A drone's satellite receiver and motion sensor, about 14 g together, sit on a tray that this part covers, carries and holds at a fixed pitch between two cheeks whose bosses, at the screws and pegs, stand 38.6 mm apart. From the tray's top face at mid-width, level with the cheeks' screws, each cheek offers an M1.6 screw at height 2.5 mm and a 1.94 mm peg, 2 mm long, 18.9 mm farther back at height 9.3 mm, while the tray's two M1.6 screws come up at x ±16.2, 18.7 mm back. The receiver is 33 mm wide, narrowing to 26 mm at its front and rear ends, its antenna rises 5 mm and needs a free view of the sky, a cross bar starts 22 mm back, and 2,000 are made a year.

The antenna rules out metal overhead, so the cover is a PC-ABS moulding with 1.1 mm walls. It fills the 38.6 mm between the cheeks' bosses and ends 0.2 mm short of the cross bar.

All fixings lie near the corners, where the receiver is narrow. Four solid columns there, drafted and joined to the walls, take them without slides in the mould. The front pair has M1.6 threads across for the cheek screws. The rear pair has M1.6 threads from below for the tray and, 2.3 mm above their core holes, 2 mm holes for the pegs. About 5 mm thick beside walls of 1.1 mm, the columns cool last: they may sink at the outside and hold voids within. The first mouldings must be sawn through at the threads and peg holes; a void that opens into either calls for gates at the columns' feet and longer packing through them, since the thin walls freeze too soon to feed the columns. Slimmer columns are no way out at the rear, where under 1 mm of plastic stands inward of the tray's threads.

One screw at each side would let the head turn. The peg, about 20 mm from the screw, fixes the pitch, with 0.06 mm of play in its hole. Threads and peg holes are made in one jig, so that they agree with each other.

The roof is a cylinder of 35.2 mm radius that falls toward the front, with a raised panel of 0.7 mm, which makes it 1.8 mm thick over the antenna.

The part in CadQuery (millimetres):

```python
"""Head cover. The brief's datum, on the tray's top face level with the cheeks' screws, lies at (0, -52.3, 70); the front points to -y, and Z points up."""

import math
import cadquery as cq

M16_CORE = 1.25
DRAFT = 1  # degrees
SIDES = (1, -1)
HEAD_SCREW_Y, HEAD_SCREW_Z = -52.3, 72.5
HEAD_PEG_Y, HEAD_PEG_Z, HEAD_PEG_D, HEAD_PEG_L = -33.4, 79.3, 2, 2  # sets the pitch of the head and its inertial unit
HEAD_X, HEAD_Z, HEAD_WALL, HEAD_CROWN_R, HEAD_CROWN_Y, HEAD_CROWN_Z = 19.3, 70, 1.1, 35.2, -33, 48
TRAY_SCREW_X = 16.2
TRAY_SCREW_Y = -33.6


def outline(back, front):
    """A symmetrical outline through its back and front corners (x, y, radius)."""
    (bx, by, br), (fx, fy, fr) = back, front
    return (
        cq.Sketch()
        .polygon([(fx, fy), (bx, by), (-bx, by), (-fx, fy), (fx, fy)])
        .vertices(">Y")
        .fillet(br)
        .reset()
        .vertices("<Y")
        .fillet(fr)
        .reset()
    )


def crown(radius):
    plane = cq.Plane(origin=(-30, HEAD_CROWN_Y, HEAD_CROWN_Z), xDir=(0, 0, -1), normal=(1, 0, 0))
    return cq.Workplane(plane).circle(radius).extrude(60)


def head_body(wall=0):
    # the screw pads bury the back corners of the room
    head = outline((HEAD_X - wall, -30.5 - wall, 2), (HEAD_X - wall, -56.5 + wall, 4 - wall))
    return (
        cq.Workplane("XY", origin=(0, 0, HEAD_Z))
        .placeSketch(head)
        .extrude(15, taper=DRAFT)
        .intersect(crown(HEAD_CROWN_R - wall))
        .faces(">Z")
        .edges()
        .fillet(1.6 - wall * 0.7)
    )


def screw_pads(x, y, width, height, radius):
    """A drafted pad on each side, narrowing towards the tray."""
    pad = cq.Sketch().rect(width, height).vertices().fillet(radius).reset()
    return (
        cq.Workplane("XY", origin=(0, 0, HEAD_Z + 15))
        .pushPoints([(s * x, y) for s in SIDES])
        .placeSketch(pad)
        .extrude(-15, taper=DRAFT)
    )


# raised panel
panel = (
    cq.Workplane("XY", origin=(0, 0, HEAD_Z + 5))
    .placeSketch(outline((15.8, -31.4, 2), (15.4, -53.4, 5.5)))
    .extrude(10, taper=math.degrees(math.atan(0.8 / 10)))
    .intersect(crown(HEAD_CROWN_R + 0.7))
)

room = (
    head_body(HEAD_WALL)
    .cut(screw_pads(HEAD_X - 1.5, HEAD_SCREW_Y - 1.3, 6.6, 7, 1))
    .cut(screw_pads(TRAY_SCREW_X + 1.4, TRAY_SCREW_Y + 1.4, 6.6, 6.6, 2))
)

cover = head_body().union(panel).cut(room)

for s in SIDES:
    head_screw = cq.Workplane("YZ", origin=(s * (HEAD_X - 2), HEAD_SCREW_Y, HEAD_SCREW_Z)).circle(0.8).extrude(3.2, both=True)
    head_peg = cq.Workplane("YZ", origin=(s * HEAD_X, HEAD_PEG_Y, HEAD_PEG_Z)).circle(HEAD_PEG_D / 2).extrude(HEAD_PEG_L + 0.4, both=True)
    tray_screw = (
        cq.Workplane("XY", origin=(s * TRAY_SCREW_X, TRAY_SCREW_Y, HEAD_Z))
        .circle(0.8)
        .extrude(4.4)
        .union(cq.Workplane("XY", origin=(s * TRAY_SCREW_X, TRAY_SCREW_Y, HEAD_Z)).circle(M16_CORE / 2).extrude(6))
    )
    cover = cover.cut(head_screw).cut(head_peg).cut(tray_screw)

result = cover
```
